One plate in an instrument's oven, 500 a year, carries a gas valve and a trap's top fitting and keeps both at 150 to 300 °C. From the valve's axis at its seat (x rearward, y left, z up), the valve has a 20 mm neck pointing down and M3 threads at 15.5 mm radius, at 90°, 210° and 330° from x; the fitting at (−75, −64) has an 8 mm stem above an 11 mm hexagon that ends at z = −7 and must not turn; M4 supports stand at (−56, −64), (25, −46) and (25, 13). A flanged 160 W heater, 6.5 × 40 mm, draws out rearward at y = −68, its flange held by the over-heat cut-out's M3 screw-in thermocouple, 8 mm to the left; the neck drains 7 W, and insulation leaves x −50 to 46, y −76 to 38, plus a front arm to x −94 below y −36 and a rear slot at y −75 to −53.

One heater has to warm a valve and a trap fitting that lie almost 100 mm apart, so the plate must conduct well. I mill it from 6061 aluminium. The 7 W that leaves by the valve's neck crosses about 60 mm of plate, 56 × 10 mm in section: 7 × 0.06 / (167 × 0.00056) = 4.5 K. Stainless steel would drop ten times that.

The plate is 10 mm thick, which leaves 1.75 mm above and below the 6.5 mm heater bore. A 56 mm wide body carries the valve. A 20 mm wide arm runs forward to the trap and back into the slot in the insulation, so the heater's leads stay out of the oven.

Under the arm, a pocket 3 mm deep and 11.2 mm wide takes the hexagon with 0.1 mm on each side. It holds the fitting while its nuts are tightened. The neck's hole is 20.2 mm, so the valve drops in from above.

The model, in OpenSCAD:

```openscad
// Oven plate. The origin lies under the case's front right corner, with the brief's axes;
// the brief's datum, the valve's axis at its seat, is at (116, 104, 414).

$fn = 96;
eps = 0.01;

M3_CLEAR = 3.4;
M4_CLEAR = 4.5;
OVEN_Z = 414;
PLATE_T = 10;
PLATE_X = [92, 148];
PLATE_Y = [30, 125];
WING_X = [32, 168];
WING_Y = [30, 50];
CORNER_R = 3.5;
OVEN_POSTS = [[60, 40], [141, 58], [141, 117]];
OVEN_HEATER = [WING_X[1], 36, OVEN_Z - PLATE_T / 2];  // its leads lie outside the oven, and it draws out to the rear
VALVE = [116, 104];
BOLT_R = 15.5;
BODY_BOLTS = [90, 210, 330];
NECK_CLEAR = 20.2;
HEATER_D = 6.5;
HEATER_SHORT = 40;
HEATER_TAB = 8;
TRAP_X = 41;
TRAP_Y = 40;
FITTING_CLEAR = 8.1;
KEY_L = 27;
KEY_W = 11.2;
KEY_H = 3;
KEY_R = 4;

module rect(xs, ys) {
    translate([xs[0], ys[0]])
        square([xs[1] - xs[0], ys[1] - ys[0]]);
}

module outline() {
    // outer corners, then inner ones
    offset(r = CORNER_R) offset(delta = -CORNER_R)
        offset(r = -CORNER_R) offset(delta = CORNER_R)
            union() {
                rect(PLATE_X, PLATE_Y);
                rect(WING_X, WING_Y);
            }
}

// Blind hole, down from z = 0
module bore(d, depth) {
    translate([0, 0, -depth])
        cylinder(d = d, h = depth + eps);
}

module heater_bore() {
    bore(HEATER_D, HEATER_SHORT + 0.5);
    translate([HEATER_TAB, 0, 0])
        bore(3, 7.5);
}

module through_holes() {
    translate(VALVE) {
        circle(d = NECK_CLEAR);
        for (a = BODY_BOLTS)
            rotate(a) translate([BOLT_R, 0]) circle(d = M3_CLEAR);
    }
    for (p = OVEN_POSTS)
        translate(p) circle(d = M4_CLEAR);
    translate([TRAP_X, TRAP_Y]) circle(d = FITTING_CLEAR);
}

module key_pocket() {
    translate([TRAP_X, TRAP_Y, -eps])
        linear_extrude(KEY_H + eps)
            offset(r = KEY_R)
                square([KEY_L - 2 * KEY_R, KEY_W - 2 * KEY_R], center = true);
}

difference() {
    translate([0, 0, OVEN_Z - PLATE_T])
        difference() {
            linear_extrude(PLATE_T) outline();
            key_pocket();  // keeps the top fitting from turning
            translate([0, 0, -eps])
                linear_extrude(PLATE_T + 2 * eps) through_holes();
        }
    translate(OVEN_HEATER) rotate([90, 0, 90]) heater_bore();
}
```
